- An air cylinder raises a pivoted arm by pushing on a pin below it. A pair of these parts joins pin and arm.
- Datum: the arm's pivot axis; x along the arm, z up.
- Pin: 40 mm, level, at x = 1,220, z = −440.
- Seats on the arm: flat pads from x = 1,220 to 1,405 and z = −40 to 40, facing outward 85 mm each side of the middle plane.
- A second arm, 150 mm wide, runs parallel to the first about 230 mm below and passes between the pair. Nothing may reach inward of the pads' faces.
- Load: 25.1 kN on the pair at 8 bar, within 2° of the arm's direction.
- Quantity: 60 a year.
- Indoors, 500,000 lifts.

Each plate takes 12.6 kN at the pin and carries it up past the lower arm as a bending moment. A flat plate does this without reaching inward, so I use 15 mm S355, laser-cut and welded to the pads.

The moment grows toward the arm, so the plate does too. It has a 55 mm radius round the pin and is 185 mm wide at the pads. At their lower edge, 40 mm below the arm's centre line, the moment is 12.6 kN × 0.40 m = 5.0 kN m, and the stress about 59 MPa.

A tapered window takes out metal near the middle of the width, where bending uses it least. The push also shears the plate, though, and the two legs beside the window must bend to carry it. Halfway down the window the moment is 12.6 kN × 0.25 m = 3.2 kN m, or 28 kN along each leg, 31 MPa in the rear one at the window's top. Its own bending adds about 54 MPa there, so the plate's outer edge sees about 85 MPa, more than at the pads but still a quarter of the yield strength.

Over 500,000 lifts a crack could start in a sharp corner, so the window's four corners have radii of 8 mm. Its narrow lower end, 16 mm wide, has room for two of them. The long edges are shallow arcs that run into the round end.

Pin pressure is 12,600 / (40 × 15) = 21 MPa. The pin's hole is bored through both plates after welding, so the two stay in line.

CAD program (OpenSCAD, mm):

```openscad
// Lever plate.
// Welded to the upper arm; it passes the lower arm and takes the piston rod.
// Drawn flat from the arm's pivot axis: y here is the brief's z.

$fn = 96;

ARM_TUBE_DEEP = 100;
PIN_D = 40;
LEVER_T = 15;
LEVER_PIN = [1220, -440];
LEVER_FROM = 1220;
LEVER_TO = 1405;
LEVER_END_R = 55;
WINDOW_R = 8;
ARC_STEPS = 48;

top = ARM_TUBE_DEEP / 2;
front = [LEVER_TO, -85];
rear = [LEVER_FROM, -110];
toe = LEVER_PIN + polar(LEVER_END_R, -32);
heel = LEVER_PIN + polar(LEVER_END_R, -192);

function polar(r, angle) = r * [cos(angle), sin(angle)];

// Points of the short arc from a to b; it bulges to the left of a-b for r > 0, to the right for r < 0.
function radius_arc(a, b, r) =
    let (
        d = b - a,
        h = norm(d) / 2,
        side = sign(r),
        middle = atan2(d[1], d[0]) + side * 90,
        half = asin(h / abs(r)),
        centre = (a + b) / 2 - polar(sqrt(r * r - h * h), middle)
    )
    [for (i = [0 : ARC_STEPS])
        centre + polar(abs(r), middle + side * half * (1 - 2 * i / ARC_STEPS))];

module outline() {
    polygon(concat(
        [[LEVER_FROM, top], [LEVER_TO, top]],
        radius_arc(front, toe, 750),
        [for (i = [1 : ARC_STEPS - 1])
            LEVER_PIN + polar(LEVER_END_R, -32 - 160 * i / ARC_STEPS)],
        radius_arc(heel, rear, -1300)
    ));
}

module window() {
    // the window's corners, against cracks
    offset(r = WINDOW_R) offset(delta = -WINDOW_R)
        polygon(concat(
            [[1272, -300], [1280, -75]],
            radius_arc([1338, -75], [1288, -304], 600)
        ));
}

module lever_plate() {
    linear_extrude(height = LEVER_T)
        difference() {
            outline();
            window();
            translate(LEVER_PIN) circle(d = PIN_D);
        }
}

lever_plate();
```
